A hydraulic power unit has a folding wire handle at each end for pulling and steadying it. This part holds the handle to the tank's flat end wall and stops its swing.

The handle is 6 mm hardened round wire. Its two ends turn inward along one line, the pivot axis, with 8 mm between them. The legs are 72 mm apart, centre to centre, and the grip's centre is 37 mm from the axis. The wire bends from axis to leg on a 6 mm centreline radius.

- At rest the handle hangs flat along the wall.
- Raised, it must stop square to the wall and take 450 N upward at the grip.
- The pivot wire should lie close to the wall, and the handle is put in place before the part goes on the wall.

On one wall an earth stud stands 43 mm above the axis and 60 mm to one side. We need 800 a year, two per unit.

The plate traps the wire against the wall in a pressed tunnel 6.4 mm high, so the pivot needs no pin. It is 3 mm S355, laser cut, formed in one simple press tool and spot welded to the wall.

- **Tongue.** Below the axis the plate narrows to 61 mm. The legs are 66 mm apart inside, so they hang with 2.5 mm free each side.
- **Stops.** Beside the tongue, two edges lie 3.05 mm above the axis. The raised legs, 3 mm in radius, come up against them.
- **Ears.** There the tunnel widens upward, so the stop edges stand clear of the wall, from 6.4 to 9.4 mm out. With the axis 3.2 mm out, the lever is 6.2 mm, and 450 × 37 / 6.2 = 2.7 kN, or 1.3 kN on each ear. That is why I use S355 rather than S235.

The tunnel's walls lean 15° with 2 mm inside radii, so the sheet forms without a sharp draw. The stops' roots have 2.5 mm radii. Four shallow dimples are pressed in too.

The model, in FreeCAD:

```python
"""Handle plate."""

import math
import FreeCAD as App
import Part
from FreeCAD import Vector

HANDLE_T = 3
HANDLE_W = 82
HANDLE_TOP = 33
HANDLE_BOTTOM = -27
HANDLE_BOW = 4
TONGUE_W = 61  # narrower than the bail, which goes on over it
TUNNEL_H, TUNNEL_W, EAR_X, EAR_Y, EAR_SLOPE, STOP_Y = 6.4, 5.8, 28, 11, 8, 3.05
DIMPLE_D, DIMPLES = 13, [(-20, 25), (20, 25), (-22, -16), (22, -16)]


def rounded(corners, radius, grow, z):
    """A wire at height z through counterclockwise corners, rounded by radius and then offset outwards by grow."""
    points = [Vector(x, y, z) for x, y in corners]
    normals = [Vector(q.y - p.y, p.x - q.x, 0).normalize() for p, q in zip(points, points[1:] + points[:1])]
    arcs = []
    for i, p in enumerate(points):
        n1, n2 = normals[i - 1], normals[i]
        r = radius if n1.cross(n2).z > 0 else -radius  # negative in an inside corner
        centre = p - (n1 + n2) * (r / (1 + n1.dot(n2)))
        middle = (n1 + n2).normalize()
        arcs.append([centre + n * (r + grow) for n in (n1, middle, n2)])
    edges = []
    for arc, following in zip(arcs, arcs[1:] + arcs[:1]):
        edges.append(Part.Arc(*arc).toShape())
        edges.append(Part.makeLine(arc[2], following[0]))
    return Part.Wire(edges)


def handle_form(lift):
    """The solid under the handle plate's back (lift 0) or face (lift one thickness): a tunnel for the bail, widened at the ears."""
    lean = 15
    spread, grow = TUNNEL_H * math.tan(math.radians(lean)), lift * math.tan(math.radians(45 - lean / 2))
    end, low, high = HANDLE_W / 2 + 15, TUNNEL_W / 2 + spread, EAR_Y + spread
    half = [(end, -low), (end, high), (EAR_X, high), (EAR_X - EAR_SLOPE, low)]
    corners = half + [(-x, y) for x, y in half[::-1]]
    top = lift + TUNNEL_H

    form = Part.makeBox(2 * end + 20, 110, 20, Vector(-end - 10, -55, lift - 20))
    tunnel = Part.makeLoft([rounded(corners, 6, grow, lift), rounded(corners, 6, grow - spread, top)], True, True)
    form = form.fuse(tunnel).removeSplitter()

    crest = [e for e in form.Edges if abs(e.CenterOfMass.z - top) < 0.01]
    form = form.makeFillet(2 + lift, crest)
    foot = [
        e for e in form.Edges
        if abs(e.CenterOfMass.z - lift) < 0.01 and abs(e.CenterOfMass.x) < end + 5 and abs(e.CenterOfMass.y) < 50
    ]
    form = form.makeFillet(2 + HANDLE_T - lift, foot)

    d = DIMPLE_D + 0.5 * lift
    dimples = [Part.makeCone(d / 2, (d - 3) / 2, 0.8, Vector(x, y, lift)) for x, y in DIMPLES]
    return form.multiFuse(dimples).removeSplitter()


w, tongue = HANDLE_W / 2, TONGUE_W / 2
left = [
    Vector(-tongue, HANDLE_BOTTOM, 0),
    Vector(-tongue, STOP_Y, 0),
    Vector(-w, STOP_Y, 0),
    Vector(-w, HANDLE_TOP, 0),
]
right = [Vector(-p.x, p.y, 0) for p in reversed(left)]
outline = Part.Wire(
    Part.makePolygon(left).Edges
    + [Part.Arc(left[-1], Vector(0, HANDLE_TOP + HANDLE_BOW, 0), right[0]).toShape()]
    + Part.makePolygon(right).Edges
    + [Part.Arc(right[-1], Vector(0, HANDLE_BOTTOM + HANDLE_BOW, 0), left[0]).toShape()]
)
plate = Part.Face(outline).extrude(Vector(0, 0, 2 * TUNNEL_H))

upright = [e for e in plate.Edges if abs(e.CenterOfMass.z - TUNNEL_H) < 0.01]
plate = plate.makeFillet(3.5, [e for e in upright if abs(e.CenterOfMass.y) > 20])
roots = [
    e for e in plate.Edges
    if abs(e.CenterOfMass.z - TUNNEL_H) < 0.01
    and abs(e.CenterOfMass.y - STOP_Y) < 0.01
    and abs(abs(e.CenterOfMass.x) - tongue) < 0.01
]
plate = plate.makeFillet(2.5, roots)  # roots of the stops

plate = plate.common(handle_form(HANDLE_T))
plate = plate.cut(handle_form(0))

result = plate.removeSplitter()
Part.show(result)
```
